A small cord pulley turns on this shaft, in a clutch worn behind the calf. It swings back and forth by less than a turn at every step.

All heights are from the inner face of the clutch's base. Two F686 ball bearings, 6 mm bore, carry the shaft: one from -2.5 to 1, the other from 15 to 18.5. The pulley is held fast by its 7 mm H7 bore, from 5.2 to 12. A ratchet wheel with a 7.06 mm bore sits on it from 12 to 14.5 and is screwed to the pulley, so the holding torque doesn't pass through the shaft.

A spiral spring of 0.25 × 4 mm strip lies between 1.1 and 5.1. Its inner end has a bent tang 1.1 mm long, which must be caught; the innermost coil should be about 11 mm across. The spring turns the shaft with 39 N mm. The upper bearing sees 270 N at worst, and the lower one up to 330 N when the pulley runs into its end stop. Keep it light. We make 20 a year.

The torque is tiny and the load short and close to the bearings, so aluminium will do. At the upper journal's step, 270 N × 1.95 mm on a 6 mm section gives about 25 MPa; at the lower one, 330 N × 1.75 mm gives about 27. The shaft bends most where it enters the pulley's bore: on the 7.03 mm seat, 330 N × 5.95 mm gives about 58 MPa at the bore's lower end, and 270 N × 4.75 mm about 38 at its upper end. A smooth bar of 7075-T6 stands about 160 MPa in fatigue. The sharp corner at the arbor and the grip of the tight bore can halve that, but 80 is still above 58, so it holds there too. I turn it from 7075, from both ends.

The journals are 6.005 mm, for a light press in the bearings. Between them the seat is 7.03 mm: tight in the pulley's H7 bore, and free in the ratchet's 7.06. The seat stops at 14.8, which leaves 0.2 mm of end play under the upper bearing.

The spring's arbor is turned on the shaft itself. It is 11 mm in diameter and ends at 5.2, where it also makes the shoulder that the pulley is pressed down to. A milled slot, 1 mm wide and 1.2 mm deep, runs the arbor's whole length, so the tang drops in from above before the pulley goes on. Below the arbor an 8.4 mm collar rests on the lower bearing's inner ring and keeps the arbor 0.3 mm off its flange.

CAD program (CadQuery, mm):

```python
"""Pulley shaft."""

import cadquery as cq

LEAD_IN = 0.3  # at the journals' outer ends
PLATE_T, PLATE_GAP = 2.5, 16
BEARING_BORE = 6
BEARING_FLANGE_T = 1
JOURNAL_OVER = 0.005
SKIRT_Z = 1.3
POCKET_Z = 5.2
CORD_HOLE_ANGLE = 270
SEAT_D, SEAT_PRESS, COLLAR_D, SHAFT_END_PLAY = 7, 0.03, 8.4, 0.2
STRIP_T = 0.25
ARBOR_D, ARBOR_SLOT_W, ARBOR_SLOT_DEPTH = 11, 1, 1.2
SPIRAL_ANGLE = CORD_HOLE_ANGLE


def shaft_profile(collar_z, arbor_d=0):
    """From the upper end to the lower: journal, seat with its lead-in, the collar or arbor that ends at collar_z, journal."""
    journal, seat, collar = (BEARING_BORE + JOURNAL_OVER) / 2, (SEAT_D + SEAT_PRESS) / 2, COLLAR_D / 2
    top, step, bottom = PLATE_GAP + PLATE_T, PLATE_GAP - BEARING_FLANGE_T - SHAFT_END_PLAY, -PLATE_T
    widest = [(arbor_d / 2, collar_z), (arbor_d / 2, SKIRT_Z), (collar, SKIRT_Z)] if arbor_d else [(collar, collar_z)]
    return [
        (journal - LEAD_IN, top), (journal, top - LEAD_IN), (journal, step),
        (seat - 0.1, step), (seat, step - 0.2), (seat, collar_z), *widest, (collar, BEARING_FLANGE_T),
        (journal, BEARING_FLANGE_T), (journal, bottom + LEAD_IN), (journal - LEAD_IN, bottom),
    ]


# for the take-up spring's tang
arbor_slot = (
    cq.Workplane("XY")
    .box(ARBOR_D, ARBOR_SLOT_W, POCKET_Z + 1, centered=(False, True, False))
    .translate((ARBOR_D / 2 - ARBOR_SLOT_DEPTH, (ARBOR_SLOT_W - STRIP_T) / 2, 0))
    .rotate((0, 0, 0), (0, 0, 1), SPIRAL_ANGLE)
)

shaft = (
    cq.Workplane("XZ")
    .polyline([(0, PLATE_GAP + PLATE_T), *shaft_profile(POCKET_Z, ARBOR_D), (0, -PLATE_T)])
    .close()
    .revolve(360, (0, 0), (0, 1))
    .cut(arbor_slot)
)

result = shaft
```
